An earthed cold plate is bolted to a water-cooled block that carries up to 93 V at 400 kHz, and the layer between them must stop the current yet pass an estimated 107 W with less than 2 K across it. The plate's foot is 99 x 44 mm; from the middle of its lower long edge, two M6 bolts in 9.3 mm sleeves cross at 12 mm to either side and 29 mm up, pulling 2.5 kN each, and two water plugs 13.2 mm wide stand 0.5 mm out of the block at 22 mm to either side and 8 mm up. Two 18.5 mm bores at 38 mm to either side and 23 mm up interrupt the block's face, the plate can be set up to 2 mm off it, the electronics lie beyond the upper edge, and 400 layers are needed a year.

Few materials insulate and still conduct heat. Over the 32 cm² left after bores, holes and notches, 1 mm of alumina at 25 W/mK costs 107 x 0.001 / (25 x 0.0032) = 1.3 K. The same sheet in a plastic of 0.3 W/mK would cost over 100 K.

Thickness is a balance. At 1 mm the two metal faces form a capacitor of about 0.28 nF, which passes 2π x 400,000 x 0.28 nF x 93 V = 65 mA. Half the thickness would double that to save less than 1 K.

The outline matches the foot, 99 x 44 mm, for the largest contact. Two 9.5 mm holes pass the sleeves. Two notches 16 mm wide run in from the lower edge round the water plugs; being open there, they let a weeping plug drain away from the electronics.

The sheet is pressed, fired and then ground on both faces, because 5 kN of bolt load would crack a warped one. Grease fills what roughness remains.

The model, in CadQuery:

```python
"""Foot insulator. Greased on both faces, it passes the heat and keeps the block's current out of the earthed cold plate.

The thickness runs along x from 74.5, and the middle of the lower long edge lies at y = 0, z = -19.
"""

import cadquery as cq

BOTH = (-1, 1)
OUTLET_X = 198.5
BLOCK_W = 99
TUBE_R = 22
TURN_Y = 71
GAP = 1
BACK = -32
BOLT_HOLE_D = 9.5
COLD_T, COLD_X, COLD_Y = 19, 91, 60
COLD_END = OUTLET_X + BACK - GAP - COLD_X
FOOT_H, FOOT_BOLT_Y, PLUG_NOTCH = 25, 50, 16
FOOT_HOLES = [(s * 12, COLD_Y - FOOT_BOLT_Y) for s in BOTH]
NOTCH_TOP = COLD_Y - TURN_Y + PLUG_NOTCH / 2

stock = 0

result = (
    cq.Workplane("XY", origin=(COLD_END - stock, 0, -COLD_T))
    .box(GAP + 2 * stock, BLOCK_W, COLD_T + FOOT_H, centered=(False, True, False))
    .copyWorkplane(cq.Workplane("YZ", origin=(COLD_END, 0, 0)))
    .pushPoints(FOOT_HOLES)
    .circle(BOLT_HOLE_D / 2)
    .cutThruAll()
    .pushPoints([(s * TUBE_R, -COLD_T) for s in BOTH])
    .slot2D(2 * (COLD_T + NOTCH_TOP), PLUG_NOTCH, 90)
    .cutThruAll()
)
```
